Front half of a hinged clamp that holds a cartridge barrel, 48 across, upright on a moving carriage. A technician opens it by hand to lift the barrel out.

The datum is the barrel's axis, at the clamp's underside. The rear half is 23 high, and its face lies 0.75 behind the axis. Its hinge lug, 5.5 in radius, fills the lower 11.5 mm at 37 to the left. A 4 mm pin is pressed into it and stands up to 20. On the right, at 29.5 and 11.5 up, it has an M5 thread 13 deep for a wing screw 35 long.

The barrel must not slip under 210 N along its axis, should it catch. Its surface must not be marked. Expect splashes of glue. Yearly need: 200.

To grip without marking, the strap touches the barrel over nearly half its round, in a seat of the same 24 mm radius. Its own face stops 0.75 short of the axis, so a gap of 1.5 stays between the halves and the screw's force goes into the barrel.

It is milled from 6061-T6, 23 high. The outside follows a 29 mm radius with a flat at 28, which leaves at least 4 mm round the barrel, except beside the screw's 5.5 hole, where the wall is 2.75.

The hinge lug uses only the upper half of the height and clears the lower lug by 0.1. Its 4.2 hole turns freely on the pin.

The screw's ear reaches 24 ahead of the axis, so a 35 mm wing screw gets 10 mm of thread. By hand it gives about 500 N (0.5 N m / (0.2 × 5 mm)). The hinge's lever makes that 900 N on the barrel, and friction of 0.15 on two sides holds 270 N, to be tested.

CAD program (build123d, mm):

```python
"""Clamp strap."""

from build123d import *

CLEAR = {3: 3.4, 4: 4.5, 5: 5.5, 6: 6.6}  # ISO 273 clearance holes
KNUCKLE_Y = (-10, 9)
BACK_T = 8
CYLINDER_T = 21
CYLINDER_Y = KNUCKLE_Y[0] - BACK_T - CYLINDER_T / 2
YOKE_Y = (CYLINDER_Y - CYLINDER_T / 2 - 1, CYLINDER_Y + CYLINDER_T / 2 - 1)
SCREEN_T = 1
PLATE_T = 6
PLATE_Y = YOKE_Y[0] - SCREEN_T - PLATE_T  # its front face
HOLDER_Y = -84
CLAMP_H = 23
CLAMP_W = 72
CLAMP_GAP = 1.5
STRAP_T = 24
STRAP_R = 29
STRAP_FLAT = 28
WING_X = 29.5
LAP_PLAY = 0.1
HINGE_X = -37
HINGE_R = 5.5
HINGE_PIN = 4
LAP = (-28, 9.5)
CLAMP_FILLET = 4.2
BARREL_D = 48
UP = (Align.CENTER, Align.CENTER, Align.MIN)
CUT = Mode.SUBTRACT
FRONT = Rot(90, 0, 0)


def disc(d, z0, z1, mode=Mode.ADD):
    with Locations((0, 0, min(z0, z1))):
        Cylinder(d / 2, abs(z1 - z0), align=UP, mode=mode)


def corners_near(sketch, *points):
    return [sketch.vertices().sort_by_distance((*p, 0))[0] for p in points]


def clamp_outline(side):
    """Half of the barrel's clamp with its knuckle: 1 the block, -1 the strap."""
    depth = PLATE_Y - HOLDER_Y if side > 0 else STRAP_T
    with BuildSketch() as outline:
        Rectangle(CLAMP_W, 2 * depth)
        Circle(STRAP_R)
        with Locations((0, side * (CLAMP_GAP / 2 - CLAMP_W))):
            Rectangle(2 * CLAMP_W, 2 * CLAMP_W, mode=CUT)
        with Locations((HINGE_X, 0)):
            Circle(HINGE_R)
        fillet(corners_near(outline, (-CLAMP_W / 2, side * HINGE_R), (HINGE_X + HINGE_R, 0)), CLAMP_FILLET)
        if side < 0:
            with Locations((0, -STRAP_FLAT)):
                Rectangle(CLAMP_W, STRAP_R, align=(Align.CENTER, Align.MAX), mode=CUT)
            fillet(corners_near(outline, (-STRAP_R / 2, -depth), (STRAP_R / 2, -depth)), CLAMP_FILLET)
        Circle(BARREL_D / 2, mode=CUT)
    return outline.sketch


def clamp_lap(side):
    """Room for the other half's knuckle."""
    with BuildSketch() as lap:
        with Locations((LAP[0] - CLAMP_H / 2, side * (LAP[1] - CLAMP_H / 2))):
            RectangleRounded(CLAMP_H, CLAMP_H, CLAMP_FILLET)
    return lap.sketch


with BuildPart() as strap:
    extrude(clamp_outline(-1), CLAMP_H, dir=(0, 0, 1))
    extrude(clamp_lap(-1), CLAMP_H / 2 + LAP_PLAY, mode=CUT)
    with Locations((HINGE_X, 0)):
        Hole(HINGE_PIN / 2 + LAP_PLAY)
    with Locations(Pos(WING_X, 0, CLAMP_H / 2) * FRONT):
        disc(CLEAR[5], 0, STRAP_T, CUT)

result = strap.part
```
